Between neighbouring oil tubes of a car's oil cooler, heat must pass from the tube walls into air that crosses the tubes at about 10 m/s. The aluminium tubes are 48 mm wide in the air's direction and 3.5 mm high with half-round edges, lie at a pitch of 10 mm, carry braze filler outside, and run between two headers 263 mm apart. The product needs 100,000 of these fillings a year, and they see road dirt and oil heat up to 130 °C.

Air is the poor side of this heat exchange, so the gap needs much more surface than the tubes offer. I fold 0.1 mm 3003 foil into a square wave 6.5 high, which fills the gap between tubes, and braze it at each crest.

With 173 walls at a pitch of 1.5, one fin has 173 × 6.5 × 45.5 × 2 = 0.10 m² of wall. Heat travels only 3.25 mm from a tube to mid-height, so thin foil stays nearly as hot as the tube.

The foil is lanced across the airflow into five strips of 9.1 mm, every second one offset by half a pitch. The air layer starts afresh at each strip; I expect about 150 W/m²K, against 80 for plain walls.

A width of 45.5 keeps the fin within the tubes' edges. Its 258 mm length leaves about 2.4 mm to each header.

The model, in FreeCAD:

```python
"""Air fin."""

import FreeCAD as App
import Part
from FreeCAD import Vector

TUBE_PITCH = 10
TUBE_H = 3.5
FIN_T, FIN_PITCH, FIN_W, FIN_WALLS, FIN_STRIPS = 0.1, 1.5, 45.5, 173, 5
FIN_H = TUBE_PITCH - TUBE_H


def folded(walls, pitch, height, thickness, length, shift=0):
    """Foil folded to a square wave along x, with its first crest on top."""
    upper, lower = [], []
    for i in range(-1, walls + 1):
        x, way = i * pitch + shift, -1 if i % 2 else 1
        upper += [Vector(x - way * thickness / 2, 0, z) for z in (thickness, height)[::way]]
        lower += [Vector(x + way * thickness / 2, 0, z) for z in (0, height - thickness)[::way]]
    span = Part.makeBox(
        (walls - 1) * pitch + thickness,
        4 * length,
        4 * height,
        Vector(-thickness / 2, -2 * length, -2 * height),
    )
    outline = Part.makePolygon(lower + upper[::-1] + lower[:1])
    return Part.Face(outline).extrude(Vector(0, length, 0)).common(span)


walls = FIN_WALLS
pitch = FIN_PITCH
height = FIN_H
thickness = FIN_T
length = FIN_W
strips = FIN_STRIPS

strip = length / strips
waves = [folded(walls, pitch, height, thickness, strip, shift) for shift in (0, pitch / 2)]
others = []
for i in range(1, strips):
    others.append(waves[i % 2].translated(Vector(0, i * strip, 0)))

result = waves[0].multiFuse(others).removeSplitter()
Part.show(result)
```
